A disc of mesh, 30 mm across and 0.5 thick, covers the 24 mm fan inlet of a robot vacuum, and something must hold its edge down while the fan draws 1.3 L/s of air down through it, yet let the owner take it out for washing with bare fingers. Measured from the inlet's axis and the flat surface round it, a collar of 30.4 bore surrounds the mesh, with an inward bead of 0.25 whose underside slopes from 1.7 to 1.9 above the surface; the collar is open over 11 mm at the front, the surface ends 24 mm ahead of the axis above an open dust well, and a lid closes the space 4.8 above the surface. We need 200,000 a year.

The bead asks for a part that shrinks by 0.5 mm in diameter to go in or out. A closed ring would have to be forced past it, so I split the ring and let it spring.

It is moulded in ABS, 30.4 mm outside, 26 inside and 1.3 thick. That leaves the inlet clear and fills the height between mesh and bead. The lower outer edge has a 0.3 mm lead-in, and the upper one is bevelled to sit under the bead's slope.

The split is 4 mm wide. Taking 0.5 mm off the diameter closes it by 0.5 x π = 1.6 mm at the ring. Two tabs, each 3 mm wide, flank the split and pass through the collar's opening. They reach 28 mm from the axis, 4 mm out over the well, where two fingertips can pinch them from both sides. Their tips swing in further than the ring's ends: with a mean radius of 14.1 mm for the ring, they close by 0.5 x π x 28 / 14.1 = 3.1 mm. Of the 4 mm, 0.9 mm is to spare.

CAD program (FreeCAD, mm):

```python
"""Filter ring."""

import FreeCAD as App
import Part
from FreeCAD import Vector

INLET_D = 24.0
RING_T = 1.3
COLLAR_D = 30.4
RING_GAP = 4.0
TAB_W = 3.0
TAB_REACH = 28.0


def half_section(points):
    """A face to revolve about the Z axis, from corners (r, z)."""
    corners = [Vector(r, 0, z) for r, z in points]
    return Part.Face(Part.makePolygon(corners + corners[:1]))


def make_filter_ring():
    """A split ring that holds the mesh down under the bead of the collar. Its two tabs overhang the well, and are pinched to free it. Its underside is at z = 0 and lies on the mesh, 0.5 above the surface round the inlet; the front is +y"""
    r, inner = COLLAR_D / 2, INLET_D / 2 + 1
    disc = half_section([(0, 0), (r - 0.3, 0), (r, 0.3), (r, RING_T - 0.15), (r - 0.25, RING_T), (0, RING_T)])
    ring = disc.revolve(Vector(0, 0, 0), Vector(0, 0, 1), 360)

    width = RING_GAP + 2 * TAB_W
    tabs = Part.makeBox(width, TAB_REACH, RING_T, Vector(-width / 2, 0, 0))
    # the upright edges at the tips of the tabs
    tips = [e for e in tabs.Edges
            if e.BoundBox.ZLength > RING_T / 2 and e.CenterOfMass.y > TAB_REACH - 0.01]
    tabs = tabs.makeFillet(2, tips)

    bore = Part.makeCylinder(inner, RING_T + 2, Vector(0, 0, -1))
    gap = Part.makeBox(RING_GAP, TAB_REACH + 1, RING_T + 2, Vector(-RING_GAP / 2, 0, -1))
    return ring.fuse(tabs).cut(bore).cut(gap).removeSplitter()


result = make_filter_ring()
Part.show(result)
```
